Positions are distances from the point where the bevel gears' axes meet.
- Shaft of a small frameless motor that drives a powered leg joint. Peak torque 0.93 N m, 4,000 rpm, reversing at every step.
- Bevel pinion: bore 8, back face at 25 mm, with a 2 mm key at 19.5 and a set screw at 21. Tooth force about 113 N, acting at 13 mm.
- Nose bearing 10 x 19 x 5, from 50 to 55 mm. Tail bearing 8 x 16 x 5, from 121 to 126 mm.
- Rotor: bore 17, from 60 to 104 mm, glued on.
- Brake disc: bore 6, 2 mm key at 134 mm, 0.5 N m.
- Encoder disc: bore 6, ending flush with the shaft at 162 mm.
- Pinion and nose bearing go on from the front, everything else from the tail.
- 400 a year.

Everything must slide on from its own end, so the diameters rise to one collar and fall again. From the front they are 8, 10 and 12.5 mm, then a 19 mm collar at 57 to 60 mm; behind it 17, 10.4, 8 and 6 mm. The collar locates the rotor, and the steps at 55 and 121 mm locate the two bearings.

The pinion overhangs the nose bearing's middle by about 40 mm. That gives 113 x 0.04 = 4.5 N m on the 9.9 mm neck, or 47 MPa, and torsion adds little. C45, turned on a centre, bears that easily.

The neck stays 0.1 mm under the bearing's seat, so the ring is pressed only over its last few millimetres. The rotor's seat is 16.97 mm and leaves a thin glue gap. Both keyways are closed, 2 x 8 mm and 1.2 mm deep. The pinion's lies opposite a 6 mm wide flat, so its set screw bears on the flat and raises no burr on the seat.

CAD program (OpenSCAD, mm):

```openscad
// Motor shaft.

$fn = 96;

NOSE_AT = 50;
CAN_END = 121;
STATOR_AT = 62;
STACK = 40;
ROTOR_BORE = 17;
PINION_BACK = 25;
PINION_SCREW_AT = 21;
BRAKE_AT = 130;
BRAKE_L = 25;
MOTOR_ENCODER_L = 9;
MOTOR_KEY = [2, 8, 1.2];  // width, length, depth
BRAKE_KEY_AT = BRAKE_AT + 4;
PINION_KEY_AT = 19.5;
BRAKE_BORE = 6;
PINION_BORE = 8;
SHAFT_FLAT_W = 6;

// Turned piece from its outer contour, given as [diameter, z] with z rising.
module turned(outside) {
    rotate_extrude()
        polygon([
            [0, outside[0][1]],
            for (p = outside) [p[0] / 2, p[1]],
            [0, outside[len(outside) - 1][1]]
        ]);
}

module clamp_slot(start, end, width) {
    hull()
        for (x = [start + width / 2, end - width / 2])
            translate([x, 0]) circle(d = width);
}

// A closed DIN 6885 keyway in a shaft along Z, on its +X or -X side.
module keyway(width, length, depth, radius, z, side = 1) {
    translate([side * (radius - depth), 0, z])
        rotate([0, side * 90, 0])
            linear_extrude(radius)
                clamp_slot(-length / 2, length / 2, width);
}

SHAFT_END = BRAKE_AT + BRAKE_L + MOTOR_ENCODER_L - 2;
ROTOR_SEAT = ROTOR_BORE - 0.03;
SHAFT_FLAT = 3.5;
MOTOR_SHAFT = [
    [7.2, 11.5], [7.98, 11.9], [7.98, PINION_BACK],
    [9.3, PINION_BACK], [9.9, PINION_BACK + 0.3], [9.9, NOSE_AT - 1],
    [10, NOSE_AT - 0.5], [10, NOSE_AT + 5],
    [12.5, NOSE_AT + 5], [12.5, 57],
    [19, 57], [19, STATOR_AT - 2],
    [ROTOR_SEAT, STATOR_AT - 2], [ROTOR_SEAT, STATOR_AT + STACK + 2],
    [10.4, STATOR_AT + STACK + 10], [10.4, CAN_END],
    [8, CAN_END], [8, CAN_END + 5],
    [5.98, CAN_END + 6], [5.98, SHAFT_END - 0.3], [5.4, SHAFT_END]
];

difference() {
    turned(MOTOR_SHAFT);
    keyway(MOTOR_KEY[0], MOTOR_KEY[1], MOTOR_KEY[2], BRAKE_BORE / 2, BRAKE_KEY_AT);
    keyway(MOTOR_KEY[0], MOTOR_KEY[1], MOTOR_KEY[2], PINION_BORE / 2, PINION_KEY_AT, -1);
    translate([SHAFT_FLAT, -5, PINION_SCREW_AT - SHAFT_FLAT_W / 2])
        cube([5, 10, SHAFT_FLAT_W]);
}
```
